A 750 W servo motor needs a shaft for 5.1 N m at peak and up to 6,000 rpm, 2,000 a year. From the flange face, forward, the 19 mm drive end reaches 35 mm and fits a clamp bore of 19.02 mm with a 6 x 25 mm key that starts at the tip; backward lie the lip of a 19 mm seal at 2.5 mm, a bearing 20 x 42 x 12 from 5.5, a 3 mm balance ring from 22, rotor sheets from 25 to 65, two more rings up to 71, a bearing 15 x 35 x 11 from 77, and an encoder hub of 8 mm bore from 91 to 98 mm. Sheets and rings have bores of 21.96 and 21.97 mm, the sheets drive through a tab 3.9 mm wide and 1.5 mm high, and no bearing may be pressed over the seal's track.

Torque hardly matters here: 5.1 N m in 19 mm is about 4 MPa. What counts is that seats and seal track run true, so the shaft is turned from 42CrMo4, the journals are ground, and the track is hardened and then plunge-ground, as the spiral that turning leaves would pump oil past the lip.

The diameters step down from a 26 mm collar toward both ends, so every part slides on from its own side. The collar is the stop for the front bearing and for the first balance ring. The seal's track stays at 19 mm, and the 20 mm bearing passes over it without touching.

- Journals of 20.01 and 15.01 mm give each bearing a light press.
- The rotor seat is 22 mm, so sheets and rings are 0.04 and 0.03 mm tight. A groove 4 mm wide and 1.6 mm deep takes the sheets' tab.
- The tail is 8.03 mm, a press fit for the encoder hub.
- The keyway is 3.5 mm deep and open at the tip. The end has an M6 thread.

The part in FreeCAD (millimetres):

```python
"""Motor shaft."""

import math

import FreeCAD as App
import Part
from FreeCAD import Vector

PRESS = 0.03
SEAT = 0.01  # a bearing's journal over its bore, k5
PITCH = {2: 0.4, 2.5: 0.45, 3: 0.5, 4: 0.7, 5: 0.8, 6: 1, 8: 1.25}
KEY_W = 6
KEY_L = 25
KEY_SHAFT_DEPTH = 3.5
BEARINGS = {"32006": (30, 55, 17), "6906": (30, 47, 9), "6004": (20, 42, 12), "6202": (15, 35, 11)}
SEAL_W = 7  # DIN 3760
SHAFT_D = 19
SHAFT_TIP = -35
STACK_Z = 25
SHEET_T = 0.5
SHEETS = 80
STACK_L = SHEETS * SHEET_T
ROTOR_SEAT_D = 22
TAB_W = 4
TAB_H = 1.5
BALANCE_T = 3
BALANCE_Z = (STACK_Z - BALANCE_T, STACK_Z + STACK_L, STACK_Z + STACK_L + BALANCE_T)  # the finished rotor is balanced to G2.5 by drilling them; no two rotors' holes are alike, and none is drawn
FRONT_BORE, _, FRONT_W = BEARINGS["6004"]
REAR_BORE, _, REAR_W = BEARINGS["6202"]
FRONT_BEARING_Z = 5.5
REAR_BEARING_Z = 77
MOTOR_SEAL_Z = -2.5
TAIL_D, TAIL_END = 8, 98


def contour(outside):
    """The closed contour with its chamfers worked out, as a list of (diameter, z)."""
    loop, done = [*outside, (0, outside[-1][1]), (0, outside[0][1])], []
    for k, (d, z, *size) in enumerate(loop):
        if not size:
            done.append((d, z))
            continue
        for other in (loop[k - 1], loop[(k + 1) % len(loop)]):
            part = size[0] / math.hypot((other[0] - d) / 2, other[1] - z)
            done.append((d + (other[0] - d) * part, z + (other[1] - z) * part))
    return done


def turned(points):
    """The solid of revolution about z of a closed list of (diameter, z)."""
    corners = [Vector(d / 2, 0, z) for d, z in points]
    section = Part.Face(Part.makePolygon(corners + corners[:1]))
    return section.revolve(Vector(0, 0, 0), Vector(0, 0, 1), 360)


def drill_depth(size, depth):
    return depth + 3 * PITCH[size]


def blind_hole(d, depth, tap, tap_depth):
    """A drilled hole from z = 0 down, with the drill's point."""
    thread = [(tap, 0), (tap, -tap_depth), (d, -tap_depth)]
    return turned([(0, 0), *thread, (d, -depth), (0, -depth - 0.3 * d)])


def tapped_hole(size, depth):
    return blind_hole(size - PITCH[size], drill_depth(size, depth), size, depth)


def slot(x, z1, z2, width):
    """A round-ended pocket from x outwards, with its end centres at z1 and z2."""
    r = width / 2
    a, b = Vector(x, -r, z1), Vector(x, r, z1)
    c, d = Vector(x, r, z2), Vector(x, -r, z2)
    outline = Part.Wire([
        Part.Arc(a, Vector(x, 0, z1 - r), b).toShape(),
        Part.LineSegment(b, c).toShape(),
        Part.Arc(c, Vector(x, 0, z2 + r), d).toShape(),
        Part.LineSegment(d, a).toShape(),
    ])
    return Part.Face(outline).extrude(Vector(width, 0, 0))


def keyway_in_shaft(d, z, length):
    """The pocket of a key on the shaft's +x side."""
    reach = (length - KEY_W) / 2
    return slot(d / 2 - KEY_SHAFT_DEPTH, z - reach, z + reach, KEY_W)


END_TAP_DEPTH = 14  # M6 in the drive end
SEAT_END = BALANCE_Z[-1] + BALANCE_T + 1
SHAFT_OUTSIDE = [
    (SHAFT_D, SHAFT_TIP, 0.6),
    (SHAFT_D, MOTOR_SEAL_Z + SEAL_W - 1),  # the seal's track is smaller than the bearing's bore, which passes clear of it
    (FRONT_BORE + SEAT, FRONT_BEARING_Z),
    (FRONT_BORE + SEAT, FRONT_BEARING_Z + FRONT_W),
    (FRONT_BORE + 6, FRONT_BEARING_Z + FRONT_W),
    (FRONT_BORE + 6, STACK_Z - BALANCE_T),
    (ROTOR_SEAT_D, STACK_Z - BALANCE_T),
    (ROTOR_SEAT_D, SEAT_END, 0.5),
    (REAR_BORE + 3.5, SEAT_END),
    (REAR_BORE + 3.5, REAR_BEARING_Z),
    (REAR_BORE + SEAT, REAR_BEARING_Z),
    (REAR_BORE + SEAT, REAR_BEARING_Z + REAR_W + 0.5, 0.5),
    (TAIL_D + PRESS, REAR_BEARING_Z + REAR_W + 0.5),
    (TAIL_D + PRESS, TAIL_END, 0.5),
]

shaft = turned(contour(SHAFT_OUTSIDE))
shaft = shaft.cut(keyway_in_shaft(SHAFT_D, SHAFT_TIP, 2 * KEY_L))
shaft = shaft.cut(slot(ROTOR_SEAT_D / 2 - TAB_H - 0.1, STACK_Z, SEAT_END + TAB_W, TAB_W))
from_below = App.Placement(Vector(0, 0, SHAFT_TIP), App.Rotation(Vector(1, 0, 0), 180))
shaft = shaft.cut(tapped_hole(6, END_TAP_DEPTH).transformed(from_below.toMatrix()))

result = shaft.removeSplitter()
Part.show(result)
```
